Each of a servo motor's twelve stator teeth is wound by itself with 33 turns of 1.0 mm enamelled wire, and two of these pieces, one for each flank, keep the wire off the steel and hold the coil in shape. From the motor's axis the tooth runs from 23.1 mm to the yoke at 38; it is 6.5 mm wide and 45 long, shares each slot with the next tooth 30° away, in every other slot with a 0.25 mm film between them, and has a fixed plate 8 mm beyond its front end and a connection board 7 mm beyond its rear end, to which both wire ends run from the middle of the tooth. The winding works from a 200 V class amplifier and reaches about 116 °C; 240,000 pieces are needed a year.

At 240,000 a year, one shape for both flanks saves a mould. I make the piece so that it fits its own twin turned end for end. It is moulded in PPS with 40% glass, which stands the heat and flows into thin walls.

The lining along the slot is 0.8 mm thick and in one piece, so no joint lies beside the steel there. It has 0.05 mm of play on the tooth. The joints are over the ends, where the bridge is 1.8 mm thick. There each half thins to 0.9 mm and the two overlap by 4 mm, so a spark has at least 2.5 mm to creep from wire to steel.

Flanges of 0.9 mm hold the coil. They reach 4.5 mm beyond the tooth on the inside and 7 mm on the outside, up to the board. The outer flange is open in the middle to let the wire in, over a ledge that runs out to 40.3 mm. In the slot the flanges stop just short of the film.

The model, in build123d:

```python
"""Tooth insulator."""

from build123d import *

TEETH = 12
STATOR_D = 86
STACK_L = 45
SLOT_TURN = 180 / TEETH
TOOTH_W = 6.5
TOOTH_FROM = 23.1
YOKE_FROM = 38
INSULATOR_WALL, INSULATOR_PLAY, INSULATOR_DRAFT, GUIDE_T = 0.8, 0.05, 0.5, 0.9
BRIDGE_H, BRIDGE_R, LAP, LEDGE_TO = 1.8, 1.2, 2, 40.3  # the halves lap by twice LAP over each end of the tooth
INNER_GUIDE_H, OUTER_GUIDE_H = 4.5, 7
SEPARATOR = (15, 54, 0.25)
LINING_FROM, LINING_TO = TOOTH_FROM + INSULATOR_PLAY, YOKE_FROM - INSULATOR_PLAY
LINING_W, LINING_L = TOOTH_W / 2 + INSULATOR_PLAY, STACK_L / 2 + INSULATOR_PLAY  # from the middle of the tooth
BOBBIN_W, BOBBIN_L = LINING_W + INSULATOR_WALL, LINING_L + BRIDGE_H
INSULATOR_PARTING = BOBBIN_W - BRIDGE_R


def spans(*areas, z):
    """Rectangles (x0, x1, y0, y1) as one sketch at height z."""
    with BuildSketch(Plane.XY.offset(z)) as shape:
        for x0, x1, y0, y1 in areas:
            with Locations(((x0 + x1) / 2, (y0 + y1) / 2)):
                Rectangle(abs(x1 - x0), abs(y1 - y0))
    return shape.sketch


# Half a bobbin, for one flank of the tooth: X runs outward, Y along the shaft, z = 0 is the middle of the tooth
# It lines its slot in one piece; over each end of the tooth it laps the other half, so that the way from wire to iron is 2.5 or more
inner, outer, across = (LINING_FROM, LINING_FROM + GUIDE_T), (LINING_TO - GUIDE_T, LINING_TO), (LINING_FROM, LINING_TO)
inner_end, outer_end, lap_at, butt = LINING_L + INNER_GUIDE_H, LINING_L + OUTER_GUIDE_H, LINING_L + BRIDGE_H / 2, LAP + 2 * INSULATOR_PLAY
ends = [(*x, side * LINING_L, side * y) for side in (1, -1) for x, y in ((across, BOBBIN_L), (inner, inner_end), (outer, outer_end))]
under_lap, over_lap = [(LINING_FROM, LEDGE_TO, LINING_L, lap_at)], [(*across, -lap_at, -BOBBIN_L), (*inner, -lap_at, -inner_end)]
with BuildPart() as insulator:
    with BuildSketch(Plane.YZ.offset(LINING_FROM + GUIDE_T / 2)):
        RectangleRounded(2 * BOBBIN_L, 2 * BOBBIN_W, BRIDGE_R)
    extrude(amount=LINING_TO - LINING_FROM - GUIDE_T)
    split(bisect_by=Plane.XY.offset(INSULATOR_PARTING))
    extrude(spans((*inner, -inner_end, inner_end), (*outer, -outer_end, outer_end), z=INSULATOR_PARTING), 2 * TOOTH_W, dir=(0, 0, 1), taper=INSULATOR_DRAFT)
    split(bisect_by=Plane.XY.rotated((0, -SLOT_TURN, 0)).offset(-SEPARATOR[2] / 2 - 0.02), keep=Keep.BOTTOM)
    Box(2 * STATOR_D, 2 * LINING_L, 2 * LINING_W, mode=Mode.SUBTRACT)
    extrude(spans(*ends, z=INSULATOR_PARTING), INSULATOR_PARTING - butt, dir=(0, 0, -1), taper=INSULATOR_DRAFT)
    extrude(spans(*under_lap, *over_lap, z=INSULATOR_PARTING), INSULATOR_PARTING + LAP, dir=(0, 0, -1), taper=INSULATOR_DRAFT)

result = insulator.part
```
